A toy robot's right leg is two shells joined on an upright seam. This is the inboard shell: it carries the hip joint, which never moves. Half of a 100 N blow on the head, 50 N, comes down through it, and the toy is dropped from 850 mm.

Datum: x inboard from the seam, y backward, z above the table.
- Pelvis: a wall 1.8 mm thick, with a 24.3 × 14.1 mm window centred at y = 4, z = 133. Its outer face is at x = 25 at y = 4, where the torso's halves meet, and leans 1° inboard to front and back. A flange inside, 31 mm long and 19 mm high, clamps the leg with four 2.6 × 8 screws on a 16 × 6 mm pattern.
- The torso's belt overhangs: its underside is at z = 146 at x = 25 and z = 153.7 at the seam.
- Outer shell: 5.2 mm posts at (y, z) = (-61.5, 9), (20, 25.5) and (-24, 130), with tips 13, 18 and 11 mm beyond the seam. Sockets for 3 mm dowels are at (-49, 91) and (-10, 56).
- The other leg lies beyond the robot's middle plane, at x = 39.

Make 100,000 a year, with an armoured look.

The outer shell is the one people see, so every screw goes in from this side. Three tubes run from the inboard face across the seam and nest 1 mm over the posts. Each has a 2 mm floor under the screw head, which leaves 6 mm of thread in the post. Two 3 mm dowels line up the seam between them.

A 24 × 14 mm spigot with 3 mm corners passes through the pelvis and ends at x = 27.1, 0.3 mm past its wall at y = 4, so the flange can draw up on it. At the flange's ends, 15.5 mm away, the wall's lean takes up 0.27 mm of that, which leaves 0.03 mm. Its shape stops the leg turning, and two upright bosses behind it take the four screws. The thigh's flat face bears on the pelvis at y = 4, where the wall stands out furthest, and its top slopes away under the belt.

ABS with 1.8 mm walls suits the falls. All faces draw square to the seam, so foot, shin, knee and thigh come from a two-plate mould, with pins for the screw tubes. The front of the knee cap is left plain for this: a 3 mm dot there, sunk only 0.2 mm across the draw, would catch in the mould. The outer shell's designer is asked to leave off the same 3 mm dot on that half of the cap. The plates and grooves are decoration.

The model, in FreeCAD:

```python
"""Right inner leg."""

import math
import FreeCAD as App
import Part
from FreeCAD import Vector


def rect(a0, a1, b0, b1, radius=0):
    return [(a0, b0, radius), (a1, b0, radius), (a1, b1, radius), (a0, b1, radius)]


WALL = 1.8
DRAFT = 1.0  # skins
RIB_DRAFT = 0.6  # ribs, bosses and bores
RELIEF = 0.6  # height of panels, depth of grooves
BLEND, CREASE = 1.2, 4  # the radius of the armour's edges; the least angle between two of its facets
PLAY = 0.3  # on the diameter, between a screw post and the tube that nests on it
SIDE = App.Placement(Vector(), App.Rotation(Vector(1, 1, 1), 120))  # x along y, y along z, normal +x
FRONT = App.Placement(Vector(), App.Rotation(Vector(1, 0, 0), 90))  # x along x, y along z, normal -y
TOP = App.Placement()
PILOT, CLEAR, POST_D = 2.05, 2.9, 5.2
WELL_D, WELL_BORE, WELL_FLOOR, WELL_NEST = 8.2, 5.5, 2.0, 1.0  # the tube that takes a screw's head and centres the post
THIGH_HALF = 25
TOE = [(0, -75, 0), (22.6, -73, 0), (28.3, -63, 0), (28.3, -40, 0), (0, -74, 12.6), (21.6, -72.1, 12.6), (27.6, -61.5, 12.6), (27.6, -40, 12.6),
    (0, -63, 17.6), (22.5, -61, 17.6), (22.5, -40, 17.6)]
FOOT = [(30.3, -56, 0), (30.3, 5, 0), (30, -55, 12), (30, 5, 21), (30, -36, 19), (0, -59, 12), (0, -54, 20.5), (23, -53, 20.5), (0, -38, 25.5),
    (23, -37, 25.5), (24.5, 5, 26.5)]
HEEL = [(31, 11, 0), (30.5, 29, 0), (24, 35, 0), (30.5, 11, 15), (30, 29, 15), (23, 34, 17), (25, 11, 24), (20, 30, 24)]
SOLE = [(24, -60, 0), (24, 28, 0), (23, -58, 12), (23, 28, 20)]  # joins toe, foot and heel
SHIN = [(12, -36, 24, 23, 5), (24, -37, 27, 24.5, 5), (36, -37.5, 30, 26.5, 4.8), (48, -38.5, 27, 26.5, 4.6), (60, -41, 16, 24, 4.4), (74, -44.5, 0, 19.6, 4),
    (88, -43, -27, 12, 3.6)]
KNEE = [(0, -56, 99), (16, -52, 98), (0, -46, 110), (17, -43, 110), (19, -36, 116), (19, -19, 116), (19.5, -19, 86), (19.5, -44, 86), (16, -29, 74),
    (15, -43, 75.5)]
KNEE_CAP = [(0, -61.6, 94.8), (8.5, -60.6, 93.5), (15.5, -57.7, 89.3), (14.2, -47.6, 75), (0, -48.2, 75), (0, -54.5, 102), (11, -52.5, 100.5), (17.8, -45, 84),
    (17.8, -42, 96), (12, -38, 80)]
KNEE_AT, KNEE_DRUM = (-35, 93.5), [(0, 24), (22, 23), (28.4, 18.5), (29.2, 17)]
KNEE_RINGS = [(13.5, 10), (7, 3.5)]
ANKLE_AT, ANKLE_DRUM = (20, 25.5), [(0, 30), (24.5, 28.5), (31.5, 18), (32.3, 16)]
ANKLE_DISH = 11
THIGH = [(-46.5, 109.5), (-47.5, 150, 35), (23, 150, 26), (23, 113), (-14, 113), (-16, 105.5), (-34, 106)]
THIGH_CROWN = [(0, 0), (9, 0.5), (18, 1.9), (THIGH_HALF, 4.2)]
THIGH_SKIRT = [(18, -44, 109.2), (26, -38, 107.3), (26, -16.5, 105), (25.4, -16.5, 119), (25.2, -36, 119), (12, -40, 126)]
HIP_RELIEF = [(9, 150), (THIGH_HALF + 1, 143)]  # the inner half slopes away under the belt
HIP_Z = 133
HIP_SPIGOT = (24, 14)
HIP_PITCH = (16, 6)
HIP_REACH = 27.1
LEG_SCREWS = [((-61.5, 9), 13), (ANKLE_AT, 18), ((-24, 130), 11)]  # place, and how deep in the outer half the post ends
LEG_DOWELS = [(-49, 91), (-10, 56)]
SEAM_GROOVE = 1.2
SEAM_GROOVES = [rect(-80, -59.5, 0.8, 20), rect(-52, -12, 110.5, 155), [(-62, 87), (-55, 89), (-47, 77.5), (-53, 74)]]
THIGH_PLATE = [(0, 110), (15, 110.5), (10, 121), (0, 121.5)]
SHIN_PLATE = [(0, 23), (20, 23), (12, 39.5), (0, 40)]
INSTEP_PLATES = [rect(0, 6, -54, -50), rect(0, 6, -40, -35)]
CALF_PLATE = [(-27, 70), (-10, 73), (2, 58), (-3, 46.5), (-17, 50)]
CALF_RIM = 2.2
SHIN_PANEL = [(-37.3, 50), (-39.6, 61), (-37.5, 67), (-32, 65), (-28, 50), (-33, 44)]
SHIN_SLASHES = [((-18, 40), (-11, 37)), ((-18, 34), (-11, 31))]
SHIN_EDGE, SHIN_MARK, INSTEP_PIP = [(-30.5, 27), (-24.5, 45), (-26.5, 60)], [(2.7, 48.3), (0, 45.3)], (0, -38.2)
FOOT_NOTCH, FOOT_NOTCH_X = [(-41, 30), (-20, 8), (-2, 7.5), (-2, 30)], 26
ANKLE_MARK, ANKLE_MARKS = [(13.3, -1.7), (13.3, 1.7), (10.3, 0)], (105, 225, 345)
FOOT_DOTS = [(-48.5, 8.8), (-50.5, 4.4), (-44, 4.4)]
FOOT_MARK = [(-51, 17.5), (-40, 22.5), (-44, 17.5)]
SEAM_Y = 4


def tan(degrees):
    return math.tan(math.radians(degrees))


def polar(radius, angle, about=(0, 0)):
    return about[0] + radius * math.cos(math.radians(angle)), about[1] + radius * math.sin(math.radians(angle))


def turned(points, angle, to=(0, 0)):
    """Plane points turned about their origin, which is then moved."""
    return [(*polar(math.hypot(*p[:2]), math.degrees(math.atan2(p[1], p[0])) + angle, to), *p[2:]) for p in points]


def slot(a, b, width):
    """An outline with nearly half-round ends about the line from a to b."""
    half = width / 2
    return turned(rect(-half, math.dist(a, b) + half, -half, half, 0.95 * half), math.degrees(math.atan2(b[1] - a[1], b[0] - a[0])), a)


def outline(points, inset=0.0):
    """A closed wire through corners (a, b) or (a, b, radius), moved inward by inset."""
    flat = [Vector(p[0], p[1], 0) for p in points]
    sense = math.copysign(1, sum(a.cross(b).z for a, b in zip(flat, flat[1:] + flat[:1])))
    corners = []
    for k, at in enumerate(flat):
        come, go = (at - flat[k - 1]).normalize(), (flat[(k + 1) % len(flat)] - at).normalize()
        bend = math.atan2(come.cross(go).z, come.dot(go))
        p = at + Vector(0, 0, sense).cross(come + go) * (inset / (1 + come.dot(go)))
        if len(points[k]) > 2 and points[k][2]:
            radius = max(points[k][2] - inset * sense * math.copysign(1, bend), 0.2)
            leg = radius * math.tan(abs(bend) / 2)
            corners.append([p - come * leg, p + (go - come).normalize() * (radius / math.cos(bend / 2) - radius), p + go * leg])
        else:
            corners.append([p])
    edges = []
    for corner, following in zip(corners, corners[1:] + corners[:1]):
        if len(corner) > 1:
            edges.append(Part.Arc(*corner).toShape())
        edges.append(Part.LineSegment(corner[-1], following[0]).toShape())
    return Part.Wire(edges)


def mound(plane, points, levels, ruled=True):
    """A loft of one outline through levels (height, inset) above a plane."""
    sections = [outline(points, inset).translated(Vector(0, 0, height)) for height, inset in levels]
    return Part.makeLoft(sections, True, ruled, False, 8).transformed(plane.toMatrix())


def prism(plane, points, start, end, draft=0.0):
    """An outline extruded from start to end; it narrows on the way by the draft angle."""
    if draft:
        return mound(plane, points, [(start, 0), (end, abs(end - start) * tan(draft))])
    face = Part.Face(outline(points)).translated(Vector(0, 0, start))
    return face.extrude(Vector(0, 0, end - start)).transformed(plane.toMatrix())


def trimmed(shape, at, normal):
    """What a shape has behind the plane through a point."""
    ahead = Part.makeBox(400, 400, 400, Vector(-200, -200, 0))
    ahead.Placement = App.Placement(at, App.Rotation(Vector(0, 0, 1), normal))
    return shape.cut(ahead)


def spindle(plane, at, steps):
    """A round body square to a plane, through steps (height, diameter)."""
    rim = [Vector(0, 0, steps[0][0]), *(Vector(d / 2, 0, height) for height, d in steps), Vector(0, 0, steps[-1][0])]
    body = Part.Face(Part.makePolygon(rim + rim[:1])).revolve(Vector(0, 0, 0), Vector(0, 0, 1), 360)
    return body.translated(Vector(at[0], at[1], 0)).transformed(plane.toMatrix())


def peg(plane, at, d, start, end, draft=0.0):
    """A pin, boss or hole of diameter d at start; it narrows toward end by the draft angle."""
    return spindle(plane, at, [(start, d), (end, d - 2 * abs(end - start) * tan(draft))])


def hull_faces(points):
    """The faces of the convex hull of points, the largest first: (area, outward normal, lowest corner)."""
    faces = {}
    for a in points:
        for b in points:
            for c in points:
                normal = (b - a).cross(c - a)
                if normal.Length < 1e-6:
                    continue
                normal.normalize()
                if any(normal.dot(p - a) > 1e-6 for p in points):
                    continue
                on = tuple(k for k, p in enumerate(points) if normal.dot(p - a) > -1e-6)
                if on in faces:
                    continue
                middle = sum((points[k] for k in on), Vector()) * (1 / len(on))
                first = points[on[0]] - middle
                spokes = sorted((points[k] - middle for k in on), key=lambda s: math.atan2(normal.dot(first.cross(s)), first.dot(s)))
                area = sum(normal.dot(s.cross(t)) for s, t in zip(spokes, spokes[1:] + spokes[:1])) / 2
                faces[on] = (area, normal, min((points[k] for k in on), key=lambda p: p.z))
    return sorted(faces.values(), key=lambda face: face[0], reverse=True)


def facet(plane, corners, wall=0.0, draft=DRAFT, blend=0.0, under=-1):
    """A faceted lump that stands on a parting plane and reaches out to the corners, every face with draft, its edges rounded by blend. With wall: the room inside it, open down to under."""
    local = [plane.inverse().multVec(Vector(*p)) for p in corners]
    xs, ys, zs = [p.x for p in local], [p.y for p in local], [p.z for p in local]
    blend, normals = 0 if wall else blend, []
    low = under if wall > 0 else -1 if blend else 0
    lump = Part.makeBox(max(xs) - min(xs) + 18, max(ys) - min(ys) + 18, max(zs) + 9 - low, Vector(min(xs) - 9, min(ys) - 9, low))
    for _, normal, root in hull_faces([Vector(p.x, p.y, z) for p in local for z in (0, p.z)]):
        if normal.z > -0.5 and all(math.degrees(normal.getAngle(other)) > CREASE for other in normals):
            normals.append(normal)
            if normal.z <= tan(draft):
                normal = Vector(normal.x, normal.y, tan(draft)).normalize()
            lump = trimmed(lump, root - normal * (wall + blend), normal)
    if blend:
        lump = trimmed(lump.Solids[0].makeOffsetShape(blend, 1e-4, True), Vector(0, 0, 0), Vector(0, 0, -1))
    return lump.transformed(plane.toMatrix())


def spline(points, ways):
    """A cubic spline through points at equal steps of its parameter, with the given derivatives at its ends."""
    last = len(points) - 1
    poles = [points[0], points[0] + ways[0] * (1 / 3), *points[1:-1], points[-1] - ways[1] * (1 / 3), points[-1]]
    for _ in range(40):
        for k in range(1, last):
            before, after = 1 / 4 if k == 1 else 1 / 6, 1 / 4 if k == last - 1 else 1 / 6
            poles[k + 1] = (points[k] - poles[k] * before - poles[k + 2] * after) * (1 / (1 - before - after))
    curve = Part.BSplineCurve()
    curve.buildFromPolesMultsKnots(poles, [4] + [1] * (last - 1) + [4], [float(k) for k in range(last + 1)], False, 3)
    return curve.toShape()


def arch(level, lo, hi, height, fullness):
    """A section from lo to hi that rises to height; fullness 2 is half an ellipse, 5 nearly square. Its flanks lean in."""
    middle, half, lean = (lo + hi) / 2, (hi - lo) / 2, height * tan(3 * DRAFT)
    turns = [k * math.pi / 400 for k in range(401)]
    rise = [abs(math.sin(t)) ** (2 / fullness) if 0 < k < 400 else 0 for k, t in enumerate(turns)]
    fine = [Vector(middle + (half - lean * r) * math.copysign(abs(math.cos(t)) ** (2 / fullness), math.cos(t)), level, (height + 1) * r - 1)
        for t, r in zip(turns, rise)]
    run = [0]
    for a, b in zip(fine, fine[1:]):
        run.append(run[-1] + (b - a).Length)
    points = [fine[0]]
    for k in range(1, 14):
        s = run[-1] * k / 14
        i = sum(r <= s for r in run) - 1
        points.append(fine[i] + (fine[i + 1] - fine[i]) * ((s - run[i]) / (run[i + 1] - run[i])))
    points.append(fine[-1])
    ways = [Vector(-lean, 0, way * height).normalize() * (run[-1] / 14) for way in (1, -1)]
    return Part.Wire([spline(points, ways), Part.LineSegment(fine[-1], fine[0]).toShape()])


def sculpt(plane, rows, wall=0.0):
    """A smooth lump on a parting plane, lofted through rows (level, lo, hi, height, fullness). With wall: the room inside it."""
    sections = []
    for k, row in enumerate(rows):
        before, after = rows[max(k - 1, 0)], rows[min(k + 1, len(rows) - 1)]
        thick = [wall * math.hypot(1, (after[i] - before[i]) / (after[0] - before[0])) for i in (1, 2, 3)]
        sections.append(arch(row[0] + wall * ((k == 0) - (k == len(rows) - 1)), row[1] + thick[0], row[2] - thick[1], row[3] - thick[2], row[4]))
    lump = Part.makeLoft(sections, True, False, False, 8)
    if wall <= 0:
        lump = trimmed(lump, Vector(0, 0, 0), Vector(0, 0, -1))
    return lump.transformed(plane.toMatrix())


def fused(shapes):
    return shapes[0].multiFuse(shapes[1:]).removeSplitter()


def well(plane, at, tip):
    """The tube that reaches across the parting and nests on the post whose tip lies so far beyond it."""
    return peg(plane, at, WELL_D, -tip - WELL_NEST, 45, -RIB_DRAFT).cut(peg(plane, at, POST_D + PLAY, -tip, -tip - 2 * WELL_NEST, -10))


def well_bore(plane, at, tip):
    return spindle(plane, at, [(-tip, CLEAR), (WELL_FLOOR - tip, CLEAR), (WELL_FLOOR - tip, WELL_BORE), (50, WELL_BORE + 2 * (50 + tip) * tan(RIB_DRAFT))])


def leg_lumps(wall=0.0):
    """The lumps of half a leg, or the rooms inside them."""
    under = -1 if wall > 0 else 0

    def crowned(points, crown):
        return mound(SIDE, points, [(under if x == 0 else x - wall * x / crown[-1][0], inset + 1.05 * wall) for x, inset in crown], ruled=False)

    def faceted(corners, blend=BLEND, under=-1):
        return facet(SIDE, corners, wall, blend=blend, under=under)

    def drum(at, steps):
        return spindle(SIDE, at, [(under if x == 0 else x - wall * (0.3 if k == 1 else 1), d - 2.2 * wall)
            for k, (x, d) in enumerate(steps[:3] if wall else steps)])

    return {
        "toe": faceted(TOE), "foot": faceted(FOOT), "heel": faceted(HEEL), "sole": facet(SIDE, SOLE, wall),
        "shin": sculpt(SIDE, SHIN, wall), "ankle": drum(ANKLE_AT, ANKLE_DRUM),
        "knee": faceted(KNEE, 2.5), "cap": faceted(KNEE_CAP, 2, -2), "drum": drum(KNEE_AT, KNEE_DRUM),
        "thigh": crowned(THIGH, THIGH_CROWN), "skirt": facet(SIDE, THIGH_SKIRT, wall),
    }


def leg_skin(lumps, wall=0.0):
    lumps = dict(lumps)
    (x0, z0), (x1, z1) = HIP_RELIEF
    normal = Vector(z0 - z1, 0, x1 - x0).normalize()
    lumps["thigh"] = trimmed(lumps["thigh"], Vector(x0, 0, z0) - normal * wall, normal)
    lumps["foot"] = lumps["foot"].cut(mound(SIDE, FOOT_NOTCH, [(FOOT_NOTCH_X - wall, -wall), (34, -wall - 0.4)]))
    lumps["spigot"] = mound(SIDE, hip_spigot(), [(THIGH_HALF - 5, wall - 0.1), (HIP_REACH - wall, wall)])
    if wall:
        cap = lumps.pop("cap")
        return fused([fused(list(lumps.values())), cap])
    return fused(list(lumps.values()))


def hip_spigot():
    return rect(SEAM_Y - HIP_SPIGOT[0] / 2, SEAM_Y + HIP_SPIGOT[0] / 2, HIP_Z - HIP_SPIGOT[1] / 2, HIP_Z + HIP_SPIGOT[1] / 2, 3)


def hip_screws():
    return [(SEAM_Y + way * HIP_PITCH[0] / 2, HIP_Z + up * HIP_PITCH[1] / 2) for way in (-1, 1) for up in (-1, 1)]


def seam_grooves(sunk):
    """Where the seam is set back to show as a groove, or as the shin's triangle."""
    def floor(name):
        above = trimmed(sunk[name], Vector(SEAM_GROOVE, 0, 0), Vector(-1, 0, 0))
        return min(above.Faces, key=lambda f: f.CenterOfMass.x).extrude(Vector(-3, 0, 0))

    mark = prism(FRONT, [(-1, SHIN_MARK[0][1] + 0.1), *SHIN_MARK, (-1, SHIN_MARK[1][1] - 1)], -SHIN[3][1] - RELIEF, 45)
    return [mark, *(prism(SIDE, zone, -1, SEAM_GROOVE, 5).cut(floor(name)) for zone, name in zip(SEAM_GROOVES, ("toe", "thigh", "cap")))]


def leg_half():
    """The inner half of a leg on the +x side of its seam, with the screw wells and the hip spigot."""
    proud, sunk, bare = leg_lumps(-RELIEF), leg_lumps(RELIEF), leg_lumps()
    # armour plates
    plates = [proud["thigh"].common(prism(FRONT, THIGH_PLATE, 36, 52)), proud["shin"].common(prism(FRONT, SHIN_PLATE, 25, 50))]
    plates += [proud["foot"].common(prism(TOP, plate, 15, 30)) for plate in INSTEP_PLATES]
    plates.append(trimmed(peg(TOP, INSTEP_PIP, 2.2, 25, 26.8, 10), Vector(0, 0, 0), Vector(-1, 0, 0)))
    plates.append(proud["shin"].common(prism(SIDE, SHIN_PANEL, 6, 32, DRAFT)))
    calf = prism(SIDE, CALF_PLATE, 10, 32, DRAFT).cut(mound(SIDE, CALF_PLATE, [(9, CALF_RIM + 0.4), (33, CALF_RIM)]))
    plates.append(sculpt(SIDE, SHIN, -2 * RELIEF).common(calf))
    leg = fused([leg_skin(bare), *plates])
    # panels, slashes and dots
    marks = [prism(SIDE, slot(a, b, 1.6), 20, 30).cut(sunk["shin"]) for a, b in SHIN_SLASHES]
    marks.append(fused([prism(SIDE, points, 18, 30) for points in band(SHIN_EDGE, 0.9)]).cut(sculpt(SIDE, SHIN, 0.4)))
    marks.append(prism(SIDE, FOOT_MARK, 33, 22, DRAFT).cut(sunk["foot"]).cut(bare["shin"]))
    marks += [prism(SIDE, turned(ANKLE_MARK, angle, ANKLE_AT), 24, 33).cut(sunk["ankle"]) for angle in ANKLE_MARKS]
    marks += [peg(SIDE, at, 2, 27, 33).cut(sunk["foot"]) for at in FOOT_DOTS]
    marks += [peg(SIDE, KNEE_AT, outer, KNEE_DRUM[-1][0] - 0.9, 33).cut(peg(SIDE, KNEE_AT, inner_d, 25, 34)) for outer, inner_d in KNEE_RINGS]
    marks.append(peg(SIDE, ANKLE_AT, ANKLE_DISH, 31.2, 33, -20))
    leg = leg.cut(marks)
    leg = leg.cut(seam_grooves(sunk))
    # hollow, with wells left standing
    tubes = [well(SIDE, at, tip) for at, tip in LEG_SCREWS] + [peg(SIDE, at, 3, -3, 40, -RIB_DRAFT) for at in LEG_DOWELS]
    bosses = [prism(SIDE, rect(y - POST_D / 2, y + POST_D / 2, HIP_Z - HIP_SPIGOT[1] / 2, HIP_Z + HIP_SPIGOT[1] / 2, 2), THIGH_HALF - 6, 40, -RIB_DRAFT)
        for y, _ in hip_screws()[::2]]
    leg = leg.cut(leg_skin(leg_lumps(WALL), WALL).cut(tubes + bosses))
    leg = fused([leg, *(trimmed(tube, Vector(1, 0, 0), Vector(1, 0, 0)) for tube in tubes)])
    leg = leg.cut([well_bore(SIDE, at, tip) for at, tip in LEG_SCREWS])
    leg = leg.cut([peg(SIDE, at, PILOT, THIGH_HALF - 7, HIP_REACH + 1) for at in hip_screws()])
    return leg.removeSplitter()


def band(line, width):
    """The strokes of a groove that follows a line."""
    return [slot(a, b, width + 0.02 * k) for k, (a, b) in enumerate(zip(line, line[1:]))]


result = leg_half()
Part.show(result)
```
